This is the front end of a 60 mm servo motor. It fixes the motor to a machine and carries the front bearing. Positions run rearward from the mounting face.

- Machine: 50 H7 bore that runs on past the 3 mm pilot; four M4 screws on a 70 mm circle; flange 60 mm square.
- Motor frame: starts at 20 mm, bore 53 H6, free for 3.5 mm. Four M3 tie screws at (±13, ±26.5) mm come from the front; their 3 mm heads must stay below the mounting face.
- Winding: reaches forward out of the frame to 17.6 mm, 50 mm across; the bracket must clear it.
- Bearing 35 × 11 mm, front face at 6 mm. It slides, pushed by a wave washer that needs 1.5 mm of depth. An O-ring of 1.5 mm cord round its middle stops it turning.
- Shaft seal 24 × 5 mm, from −2 to 3 mm; shaft 15 mm.
- Loads: 330 N radial at the bearing, 3.8 N m about the axis.
- Surroundings: about 105 °C, lint, water jets (IP65). Liquid sealant closes the joint to the frame.
- 30,000 a year.

Seats on both sides, a square flange and a lobed neck suit a die casting in A380, turned from both ends where it locates something. The faces to be cut carry about 0.5 mm of stock and the outside has 1° of draft.

The 50 mm pilot and a 52.99 mm spigot, 2.5 mm long, line the motor up with machine and frame. The 35 mm bearing seat ends on a floor at 4.5 mm, which leaves the washer its 1.5 mm. A groove 2 mm wide and 1.25 mm deep takes the O-ring; the boss wall behind it is still about 1.7 mm. Four ribs tie that boss to the outer wall.

Notches 3.5 mm deep sink the tie screws' heads 0.5 mm below the mounting face. They open at the flange's edge, since the screws lie so far out. A ring-shaped recess in the pilot's front saves metal and leaves a 3.5 mm floor.

The model, in build123d:

```python
"""Front bracket."""

import functools
import math
from build123d import *

BODY_D = 60
BODY_R = BODY_D / 2
FRAME_FROM = 20
TIE_X = 13
TIE_Y = 26.5
TIES = [(sx * TIE_X, sy * TIE_Y) for sy in (1, -1) for sx in (1, -1)]
RIB_R = BODY_R - TIE_Y
CHANNEL_W = 19
CHANNEL_R = 29.8
M3_CLEAR = 3.4
STOCK = 0.5  # on the cut faces of castings
SKIN_DRAFT, BOSS_DRAFT, CORE_DRAFT, POCKET_DRAFT = 1, 2, 2, 5
CAST_FILLET, LEAD_IN = 1, 0.5
FLANGE_T, FLANGE_CORNER, FLANGE_BLEND, FLANGE_EDGE, NECK_INSET = 7, 4, 1.2, 0.8, 0.2
BOLT_CIRCLE, BOLT_HOLE, BOLT_CHAMFER = 70, 4.5, 0.4
PILOT_D, PILOT_H = 50, 3
NOTCH_W, NOTCH_DEPTH = 6.4, 3.5
RECESS_D, RECESS_FLOOR, SEAL_BOSS_D = 45, 1, 30
FRAME_STEP_BORE = 53
SPIGOT_PLAY = 0.01
SPIGOT_H = 2.5
FRONT_SPIGOT_D = FRAME_STEP_BORE - SPIGOT_PLAY
HOLLOW_D = 51
FRONT_FLOOR = 4.5
FRONT_BEARING = (15, 35, 11)
FRONT_BEARING_AT = 6
CREEP_GROOVE = 2
CREEP_DEPTH = 1.25
FRONT_BOSS_D, FRONT_BOSS_TO, FRONT_BORE = 40.5, 17, 18
FRONT_RIBS, FRONT_RIB_W, FRONT_RIB_TO = 4, 2.5, 13
SEAL = (15, 24, 5)
SEAL_AT = -2


def polar(r, angle):
    return r * math.cos(math.radians(angle)), r * math.sin(math.radians(angle))


def lean(length, angle):
    """How far a face at that angle moves over a length."""
    return length * math.tan(math.radians(angle))


def level(z):
    return Plane.XY.offset(z)


FOOT = (Align.CENTER, Align.CENTER, Align.MIN)
HEAD = (Align.CENTER, Align.CENTER, Align.MAX)


def lobed_outline(inset=0.0, corner_x=TIE_X, corner_r=RIB_R, crease=None):
    """The barrel with its two lobes, whose flanks are tangent to it, or leave it in a crease at that angle."""
    big, small, corner = BODY_R - inset, corner_r - inset, Vector(corner_x, BODY_R - corner_r)
    start, start_r = (corner - Vector(polar(big, crease)), 0) if crease else (corner, big)
    flank = math.degrees(math.atan2(start.Y, start.X) - math.acos((start_r - small) / start.length))
    foot = Vector(polar(big, crease or flank))
    heel, crown, top = (corner + Vector(polar(small, a)) for a in (flank, (flank + 90) / 2, 90))
    with BuildSketch() as outline:
        with BuildLine():
            for sx in (1, -1):
                ThreePointArc((sx * foot.X, -foot.Y), (sx * big, 0), (sx * foot.X, foot.Y))
                Line((-top.X, sx * top.Y), (top.X, sx * top.Y))
                for sy in (1, -1):
                    Line((sx * foot.X, sy * foot.Y), (sx * heel.X, sy * heel.Y))
                    ThreePointArc(*[(sx * p.X, sy * p.Y) for p in (heel, crown, top)])
        make_face()
    face = outline.face()
    return face if face.normal_at().Z > 0 else -face


def channel_outline():
    """The channel that splits the lobe on the -Y side, in line with the frame's."""
    with BuildSketch() as outline:
        with Locations((0, -BODY_R)):
            Rectangle(CHANNEL_W, 2 * RIB_R)
        Circle(CHANNEL_R, mode=Mode.SUBTRACT)
    return outline.face()


def keyhole_outline(width, reach):
    """A slot that is round about the origin and runs out along +X."""
    with BuildSketch() as outline:
        with Locations((reach / 2, 0)):
            SlotCenterToCenter(reach, width)
    return outline.face()


def drafted(outline, start, end, draft):
    """A sketch drawn out along Z; it narrows on its way by the draft."""
    with BuildPart() as body:
        with BuildSketch(level(start)):
            add(outline)
        extrude(amount=end - start, taper=draft)
    return body.part


def turned(profile, rounded=(), radius=CAST_FILLET):
    """A profile of (radius, z) revolved about Z; the corners listed are rounded."""
    with BuildPart() as body:
        with BuildSketch(Plane.XZ) as section:
            Polygon(*profile, align=None)
            if rounded:
                fillet([v for v in section.vertices() if any(math.dist((v.X, v.Y), profile[k]) < 1e-6 for k in rounded)], radius)
        revolve(axis=Axis.Z)
    return body.part


def cast_spigot(d, start, end):
    """A register as cast, with its stock, draft and root fillet."""
    root, sunk = d / 2 + STOCK, start - math.copysign(STOCK, end - start)
    return turned([(0, sunk), (root + CAST_FILLET, sunk), (root + CAST_FILLET, start), (root, start), (root - lean(abs(end - start), BOSS_DRAFT), end), (0, end)], rounded=(3,), radius=STOCK)


@functools.cache
def front_casting():
    face, boss, hollow = -STOCK, FRONT_BOSS_D / 2, HOLLOW_D / 2
    lip, nose, spigot_end = FRAME_FROM + STOCK, -PILOT_H - STOCK, FRAME_FROM + SPIGOT_H + STOCK
    seat, seal, seal_floor = FRONT_BEARING[1] / 2 - STOCK / 2, SEAL[1] / 2 - STOCK / 2, SEAL_AT + SEAL[2] - STOCK
    with BuildSketch() as square:
        RectangleRounded(BODY_D, BODY_D, FLANGE_CORNER)
    with BuildPart() as flange:
        add(drafted(square.sketch, face, FLANGE_T, SKIN_DRAFT))
        fillet(flange.edges().group_by(Axis.Z)[-1], FLANGE_EDGE)
    with BuildPart() as edge_waste:
        with Locations((0, 0, FLANGE_T)):
            Box(2 * BODY_D, 2 * BODY_D, 2 * FLANGE_EDGE, align=HEAD)
        add([flange.part, drafted(lobed_outline(-FLANGE_BLEND), 0, FLANGE_T + 1, SKIN_DRAFT)], mode=Mode.SUBTRACT)
    with BuildPart() as casting:
        with BuildSketch(level(face)):
            Rectangle(BODY_D + 10, BODY_D + 10)
        extrude(amount=FLANGE_T - face)
        add(drafted(lobed_outline(NECK_INSET), FLANGE_T, lip, SKIN_DRAFT))
        fillet(casting.faces().filter_by(Plane.XY).sort_by(Axis.Z)[1].inner_wires()[0].edges(), FLANGE_BLEND)
        add(drafted(square.sketch, face, lip + 1, SKIN_DRAFT), mode=Mode.INTERSECT)
        add(drafted(channel_outline(), FLANGE_T, lip + 1, -SKIN_DRAFT), mode=Mode.SUBTRACT)
        add(edge_waste.part, mode=Mode.SUBTRACT)
        with PolarLocations(BOLT_CIRCLE / 2, 4, 45), Locations((0, 0, FLANGE_T)):
            Cone(BOLT_HOLE / 2 - BOLT_CHAMFER, BOLT_HOLE / 2 + BOLT_CHAMFER, 2 * BOLT_CHAMFER, align=HEAD, mode=Mode.SUBTRACT)
        for d, start, end in ((FRONT_SPIGOT_D, lip, spigot_end), (PILOT_D, face, nose)):
            add(cast_spigot(d, start, end))
        add(turned([(0, spigot_end), (hollow, spigot_end), (hollow - lean(spigot_end - FRONT_FLOOR, CORE_DRAFT), FRONT_FLOOR),
                    (boss + lean(FRONT_BOSS_TO - FRONT_FLOOR, CORE_DRAFT), FRONT_FLOOR), (boss, FRONT_BOSS_TO), (seat, FRONT_BOSS_TO),
                    (seat - lean(FRONT_BOSS_TO - FRONT_FLOOR, CORE_DRAFT), FRONT_FLOOR + STOCK), (FRONT_BORE / 2 - STOCK / 2, FRONT_FLOOR + STOCK),
                    (FRONT_BORE / 2 - STOCK, seal_floor), (seal - lean(seal_floor - nose, BOSS_DRAFT * 1.5), seal_floor), (seal, nose), (0, nose)],
                   rounded=(2, 3, 6, 9)), mode=Mode.SUBTRACT)
        slope = lean(RECESS_FLOOR - nose, POCKET_DRAFT)
        add(turned([(SEAL_BOSS_D / 2, nose), (RECESS_D / 2, nose), (RECESS_D / 2 - slope, RECESS_FLOOR), (SEAL_BOSS_D / 2 + slope, RECESS_FLOOR)], rounded=(2, 3)), mode=Mode.SUBTRACT)
        with BuildSketch(level(FRONT_FLOOR - 1)):
            with PolarLocations((boss + hollow) / 2, FRONT_RIBS):
                Rectangle(hollow - boss + 2, FRONT_RIB_W)
        extrude(amount=FRONT_RIB_TO - FRONT_FLOOR + 1, taper=CORE_DRAFT)
    return casting.part


FRONT_SPIGOT = [(HOLLOW_D / 2 - 1, FRAME_FROM + SPIGOT_H), (FRONT_SPIGOT_D / 2 - LEAD_IN, FRAME_FROM + SPIGOT_H), (FRONT_SPIGOT_D / 2, FRAME_FROM + SPIGOT_H - LEAD_IN), (FRONT_SPIGOT_D / 2, FRAME_FROM), (BODY_R + 4, FRAME_FROM)]
FRONT_SEAT_R, CREEP_AT = FRONT_BEARING[1] / 2, FRONT_BEARING_AT + FRONT_BEARING[2] / 2
FRONT_SEAT = [(FRONT_SEAT_R + LEAD_IN, FRONT_BOSS_TO), (FRONT_SEAT_R, FRONT_BOSS_TO - LEAD_IN), (FRONT_SEAT_R, FRONT_FLOOR), (FRONT_BORE / 2, FRONT_FLOOR), (FRONT_BORE / 2, RECESS_FLOOR)]
FRONT_PILOT = [(SEAL[1] / 2 - 1, -PILOT_H), (PILOT_D / 2 - LEAD_IN, -PILOT_H), (PILOT_D / 2, LEAD_IN - PILOT_H), (PILOT_D / 2, 0), (BOLT_CIRCLE / 2 + 7, 0)]
SEAL_SEAT = [(SEAL[1] / 2 + LEAD_IN, -PILOT_H), (SEAL[1] / 2, 2 * LEAD_IN - PILOT_H), (SEAL[1] / 2, SEAL_AT + SEAL[2]), (FRONT_BORE / 2 - 1, SEAL_AT + SEAL[2])]


def off_outside(path, way):
    """All that lies beyond an outside cut; way is +1 toward the rear."""
    z = path[0][1] + way
    return turned([*path, (path[-1][0], z), (path[0][0], z)])


def off_inside(path):
    """All that lies within a bored profile."""
    return turned([(0, path[0][1]), *path, (0, path[-1][1])])


with BuildPart() as bracket:
    add(front_casting())
    add([off_outside(FRONT_SPIGOT, 1), off_outside(FRONT_PILOT, -1)], mode=Mode.SUBTRACT)
    add(off_inside(FRONT_SEAT), mode=Mode.SUBTRACT)
    add(off_inside(SEAL_SEAT), mode=Mode.SUBTRACT)
    with Locations((0, 0, CREEP_AT)):
        Cylinder(FRONT_SEAT_R + CREEP_DEPTH, CREEP_GROOVE, mode=Mode.SUBTRACT)
    with BuildSketch():
        for x, y in TIES:
            with Locations(Location((x, y), math.copysign(90, y))):
                add(keyhole_outline(NOTCH_W, NOTCH_W))
    extrude(amount=NOTCH_DEPTH, mode=Mode.SUBTRACT)
    with Locations(*TIES):
        Cylinder(M3_CLEAR / 2, FRAME_FROM, align=FOOT, mode=Mode.SUBTRACT)
    with PolarLocations(BOLT_CIRCLE / 2, 4, 45):
        Cylinder(BOLT_HOLE / 2, FLANGE_T + FLANGE_BLEND, align=FOOT, mode=Mode.SUBTRACT)

result = bracket.part
```
